An encoder on the back of a motor needs a lid that keeps out water to IP67 and carries the encoder's cable socket. Take the motor's rear joint face as zero, with height measured away from the motor. A round spigot, 70.6 across and 3 high, stands on that face, with four M3 threads round it at (42, -24) and its quarter turns. The encoder and its wire loop fill a cylinder 65 across and 20 high. The socket faces up (+y), with its centre at x = -18 and 12.5 above the joint face. It has a 23 mm square base seated 42.5 from the motor axis, four holes for M2.5 screws on a 16.5 mm square, and a back 10.4 across that reaches 5 below the seat. Its wires must pass inside. The yearly need is 40,000, for coolant mist and warm running.

A closed cup with a side opening suits die casting in A380: the die parts at the rim, and a slide forms the well under the socket. The walls are about 3 mm thick and the ceiling stands 21.5 mm above the joint, clear of the wire loop.

The rim is turned in one cut with its seat, which fits the spigot with 0.05 mm a side. Beside it a recess 1.2 mm deep squeezes a 1.5 mm O-ring against the joint face by a fifth. This leaves only about 2.2 mm of rim outside the recess, so the screws go through four square ears, 4 mm thick, beyond it.

The socket's boss is milled flat, with a second 1.2 mm recess for its own O-ring and four blind M2.5 threads, so no screw hole opens a leak path. The well runs down to 22 mm from the axis and breaks into the cup, which lets the wires through.

CAD program (CadQuery, mm):

```python
"""Encoder cover. The origin is on the motor's axis, 128.5 mm below the joint face (COVER_Z); z runs away from the motor."""

from math import radians, tan
import cadquery as cq

STOCK = 0.5  # left on faces that are machined
DRAFT, CORE_DRAFT = 1, 2  # degrees, outside and inside
LEAD, BLEND = 0.5, 0.8  # lead-in chamfer, and the radius in a casting's corners
FLANGE = 130
GLAND_DEPTH = 1.2
COVER_Z = 128.5
BOX_W = 35
SLIDE_DRAFT = 1.6
NECK_R = 39.75
NECK_SPIGOT_R = 35.3
NECK_SPIGOT_L = 3
EAR_X, EAR_Y, EAR_W, EAR_SCREW = 45.5, -27.5, 14.5, (42, -24)
EAR_Z, END_Z = 132.5, 153
COVER_R, COVER_END_R, COVER_WALL, COVER_EDGE = 38.2, 37.5, 3, 1.2
SIGNAL_X, SIGNAL_Z, BOSS_W, BOSS_TOP = -18, 141, 23, 42.5
SIGNAL_WELL_D, SIGNAL_WELL_FOOT = 12, 22
SIGNAL_HOLES = 16.5
SIGNAL_RECESS = (17.2, GLAND_DEPTH)
COVER_RECESS_R = 37.5
THREADS = {2.5: (0.45, 2.05), 3: (0.5, 2.5), 4: (0.7, 3.3), 5: (0.8, 4.2), 6: (1, 5)}
CLEAR = {2.5: 2.9, 3: 3.4, 4: 4.5}
SMALL_THREAD = 5.5


def pinwheel(x, y):
    """A point and its copies at each quarter turn."""
    return [(x, y), (-y, x), (-x, -y), (y, -x)]


def lean(depth, angle=DRAFT):
    return depth * tan(radians(angle))


def level(z):
    return cq.Workplane("XY", origin=(0, 0, z))


def facing_up(x, y, z):
    """A plane whose normal is the sockets' direction; its own x is the motor's."""
    return cq.Plane(origin=(x, y, z), xDir=(1, 0, 0), normal=(0, 1, 0))


def turned(*points):
    """A half section through the axis, from (r, z) corners, revolved about z."""
    return cq.Workplane("XZ").polyline(points).close().revolve(360, (0, 0, 0), (0, 1, 0))


def drill_depth(d, thread):
    """Full-diameter depth of the tap drill for a blind thread."""
    return thread + 3 * THREADS[d][0]


def tapped(d, thread):
    """A blind tapped hole, entering at z = 0 toward -z, with the 140 degree point of its drill."""
    r, deep = THREADS[d][1] / 2, drill_depth(d, thread)
    return turned((0, 0), (d / 2, 0), (d / 2, -thread), (r, -thread), (r, -deep), (0, -deep - lean(r, 20))).val()


def ears():
    """The outline of the round rim with its four square ears."""
    centres = pinwheel(EAR_X - EAR_W, EAR_Y + EAR_W / 2)
    return (
        cq.Sketch()
        .circle(NECK_R)
        .push(centres[::2])
        .rect(2 * EAR_W, EAR_W)
        .reset()
        .push(centres[1::2])
        .rect(EAR_W, 2 * EAR_W)
        .reset()
        .clean()
        .vertices(">X or <X or >Y or <Y")
        .fillet(1.5)
        .reset()
        .vertices()
        .filter(lambda v: abs(v.Center().Length - NECK_R) < 0.01 and abs(v.Center().y) > 1)
        .fillet(1.2)
        .reset()
    )


NECK_TIP = COVER_Z + NECK_SPIGOT_L


def well(face, d, foot):
    """What a slide cores out under a socket, from its tip to well outside the casting."""
    depth = face.origin.y - foot
    return cq.Solid.makeCone(
        d / 2 - lean(depth, SLIDE_DRAFT),
        d / 2 + lean(40, SLIDE_DRAFT),
        depth + 40,
        cq.Vector(face.origin.x, foot, face.origin.z),
        cq.Vector(0, 1, 0),
    )


def socket_seat(body, face, recess, screws, d, thread):
    """Cuts a socket's flat, the recess for its seal and its four threads."""
    hole = tapped(d, thread)
    return (
        body.cut(cq.Workplane(face).rect(BOX_W + 4, BOX_W + 4).extrude(4))
        .cut(cq.Workplane(face).circle(recess[0] / 2).extrude(-recess[1]))
        .cut(cq.Workplane(face).pushPoints(screws).eachpoint(lambda loc: hole.moved(loc), True))
    )


SIGNAL_FACE = facing_up(SIGNAL_X, BOSS_TOP, SIGNAL_Z)
SIGNAL_SCREWS = pinwheel(SIGNAL_HOLES / 2, SIGNAL_HOLES / 2)
COVER_SEAT_R, COVER_RECESS_Z = NECK_SPIGOT_R + 0.05, COVER_Z + GLAND_DEPTH
COVER_SEAT = [(COVER_RECESS_R, COVER_Z), (COVER_RECESS_R, COVER_RECESS_Z), (COVER_SEAT_R + 0.3, COVER_RECESS_Z),
              (COVER_SEAT_R, COVER_RECESS_Z + 0.3), (COVER_SEAT_R, NECK_TIP + 0.3)]


def cover_casting():
    """The encoder cover as it leaves the die, which parts at its rim; a slide cores the socket's boss."""
    face, ceiling, inner_r = COVER_Z - STOCK, END_Z - COVER_WALL, COVER_R - COVER_WALL - 0.1
    rim = level(face).placeSketch(ears()).extrude(EAR_Z - face, taper=DRAFT).faces(">Z").edges().fillet(LEAD)
    boss = (
        level(face)
        .center(SIGNAL_X, BOSS_TOP + STOCK + lean(END_Z - face) - 12)
        .rect(BOSS_W + lean(END_Z - face), 24)
        .extrude(END_Z - face, taper=DRAFT)
    )
    core = (
        turned((0, face), (inner_r, face), (inner_r - lean(ceiling - face, CORE_DRAFT), ceiling), (0, ceiling))
        .faces(">Z")
        .edges()
        .fillet(1.5)
    )
    return (
        turned((0, face), (COVER_R + 0.2, face), (COVER_R, EAR_Z), (COVER_END_R, END_Z), (0, END_Z))
        .union(rim)
        .edges("%CIRCLE")
        .filter(lambda edge: abs(edge.radius() - COVER_R) < 0.01)
        .fillet(BLEND)
        .union(boss)
        .faces(">Z")
        .edges()
        .fillet(COVER_EDGE)
        .cut(core)
        .cut(well(SIGNAL_FACE, SIGNAL_WELL_D, SIGNAL_WELL_FOOT))
    )


out = FLANGE
cover = (
    cover_casting()
    .cut(turned((out, COVER_Z), *COVER_SEAT, (0, NECK_TIP + 0.3), (0, 0), (out, 0)))
    .cut(level(COVER_Z).pushPoints(pinwheel(*EAR_SCREW)).circle(CLEAR[3] / 2).extrude(EAR_Z - COVER_Z))
)
cover = socket_seat(cover, SIGNAL_FACE, SIGNAL_RECESS, SIGNAL_SCREWS, 2.5, SMALL_THREAD)

result = cover
```
